The neck of a desk-top robot head needs a foot between its base box and a cross bar whose underside lies 18 mm above the box; positions are from the middle plane and forward of the nodding axis. The box offers four holes for M5 screws at ±13 mm, 40 forward and 6 behind, which rise 12 mm above it, and two 4 mm dowels at ±13, 16 forward; the bar has two M4 screws at ±14, which reach 6.2 mm below it, and two 3 mm dowels at ±7.5, all 27 forward. Six leads of up to 3 mm come from the front and go down through a lined hole 36 forward, whose lips stand 2 mm up and 14.7 mm across. The neck tips the foot with up to 8 N m, forward, back or to either side; five feet a year.

The foot is a block with a passage in it, so I mill it from 6061-T6 aluminium: 40 wide, 60 deep and 18 high. That leaves 4.5 mm of metal outside each M5 thread.

Sideways, the M5 screws stand 26 mm apart, so 8 N m pulls each of the two on one side with 8 / 0.026 / 2 = 154 N, little for an M5. Their threads are 13.6 mm deep.

The leads turn a corner inside. A 15 mm hole from below clears the 14.7 mm lips of the lining and stops 1.5 mm under the top, so the bar keeps a closed seat. A 13 mm hole from the front meets it at mid height. Both are plain round cuts, and the front screws keep 3.6 mm of wall to the passage.

The dowels are pressed into the foot, 8 mm deep below and 5 mm above, and the neighbours slip over them.

The part in build123d (millimetres):

```python
"""Neck foot. The origin lies on the nodding axis, 77 over the box; the front is toward -y."""

from functools import cache
from typing import NamedTuple
from build123d import *

NECK_HEIGHT = 77
PITCH = {2: 0.4, 2.5: 0.45, 3: 0.5, 4: 0.7, 5: 0.8, 12: 1}
CAP = "ISO4762"
LEAD = 0.3  # lead-in chamfer of seats and dowel holes
TIGHT = 0.01
BOX_T = 2
DOUBLER_T = 6
FOOT_W = 40
FOOT_FRONT = -47
FOOT_BACK = 13
FOOT_H = 18
ARCH_D = 14
ARCH_Y = -36
FOOT_TOP = FOOT_H - NECK_HEIGHT
YOKE_T = 8
YOKE_ROW = -27
UP, DOWN, LEFT, RIGHT, FRONT, BACK = (Vector(v) for v in ((0, 0, 1), (0, 0, -1), (-1, 0, 0), (1, 0, 0), (0, -1, 0), (0, 1, 0)))


def facing(origin, way, across=None):
    return Plane(origin=origin, z_dir=way, x_dir=across).location


def carry(frame, point):
    return (frame * Pos(Vector(point))).position


def swing(frame, way):
    return carry(frame, way) - frame.position


class Screws(NamedTuple):
    points: list  # on the joint face
    way: Vector  # toward the heads
    d: float
    length: float
    grip: float  # joint face to the seat of the heads
    kind: str = CAP

    def on(self, frame):
        return self._replace(points=[carry(frame, p) for p in self.points], way=swing(frame, self.way))

    def at(self, height):
        return [Vector(p) + self.way * height for p in self.points]


def holes(points, way, d, depth, kind="drill", through=False, core=0, thread=0, pitch=0, sink=0):
    """Round holes that enter at the points and run against way. A drill leaves its point; a tap and a reamer leave their core hole below them."""
    r, full = d / 2, thread or depth
    mouth = sink / 2 - r if sink else LEAD if kind == "seat" else 0
    wall = [(r + mouth, 0), (r, -mouth)] if mouth else [(r, 0)]
    if through or kind in ("seat", "recess"):
        floor = [(r, -depth), (0, -depth)]
    else:
        floor = ([(r, -full)] if core else []) + [((core or d) / 2, -z) for z in ((full, depth) if core else (depth,))] + [(0, -depth - 0.3 * (core or d))]
    tool = Solid.revolve(Plane.XZ * Face(Wire.make_polygon([(0, 0), *wall, *floor])), 360, Axis.Z)
    with Locations(*[facing(p, way) for p in points]):
        add(tool, mode=Mode.SUBTRACT)


def threaded(points, way, d, depth, through=False, pitch=0):
    pitch = pitch or PITCH[d]
    holes(points, way, d, depth if through else depth + 2 * pitch, "tap", through, d - pitch, depth, pitch)


def tapped(screws, wall=0):
    """The threads of a screwed joint: blind, or through a wall."""
    threaded(screws.points, screws.way, screws.d, wall or round(screws.length - screws.grip + 2 * PITCH[screws.d], 1), bool(wall))


def reamed(points, way, d, depth, through=False, sink=0):
    holes(points, way, d, depth if through else depth + 0.6, "ream", through, round(d - 0.2, 1), depth, sink=sink)


def doweled(dowels, wall=0):
    """The holes that dowels are pressed into: blind, or through a wall."""
    reamed(dowels.points, dowels.way, dowels.d - TIGHT, wall or dowels.length - dowels.grip, bool(wall), dowels.d + 2 * LEAD)


FOOT_SCREWS = Screws([(x, y, -NECK_HEIGHT) for x in (-13, 13) for y in (FOOT_FRONT + 7, FOOT_BACK - 7)], DOWN, 5, 20, BOX_T + DOUBLER_T)
FOOT_DOWELS = Screws([(x, -16, -NECK_HEIGHT) for x in (-13, 13)], DOWN, 4, 16, BOX_T + DOUBLER_T)
YOKE_SCREWS = Screws([(x, YOKE_ROW, FOOT_TOP) for x in (-14, 14)], UP, 4, 10, YOKE_T - 4.2)
YOKE_DOWELS = Screws([(x, YOKE_ROW, FOOT_TOP) for x in (-7.5, 7.5)], UP, 3, 10, 5)


@cache
def make_neck_foot():
    with BuildPart() as foot:
        with BuildSketch(Plane.XY.offset(-NECK_HEIGHT)):
            with Locations((0, (FOOT_FRONT + FOOT_BACK) / 2)):
                RectangleRounded(FOOT_W, FOOT_BACK - FOOT_FRONT, 1)
        extrude(amount=FOOT_H)
        holes([(0, ARCH_Y, -NECK_HEIGHT)], DOWN, ARCH_D + 1, FOOT_H - 1.5, "recess")
        holes([(0, FOOT_FRONT, FOOT_TOP - FOOT_H / 2)], FRONT, ARCH_D - 1, ARCH_Y - FOOT_FRONT)
        tapped(FOOT_SCREWS)
        tapped(YOKE_SCREWS)
        doweled(FOOT_DOWELS)
        doweled(YOKE_DOWELS)
    return foot.part


result = make_neck_foot()
```
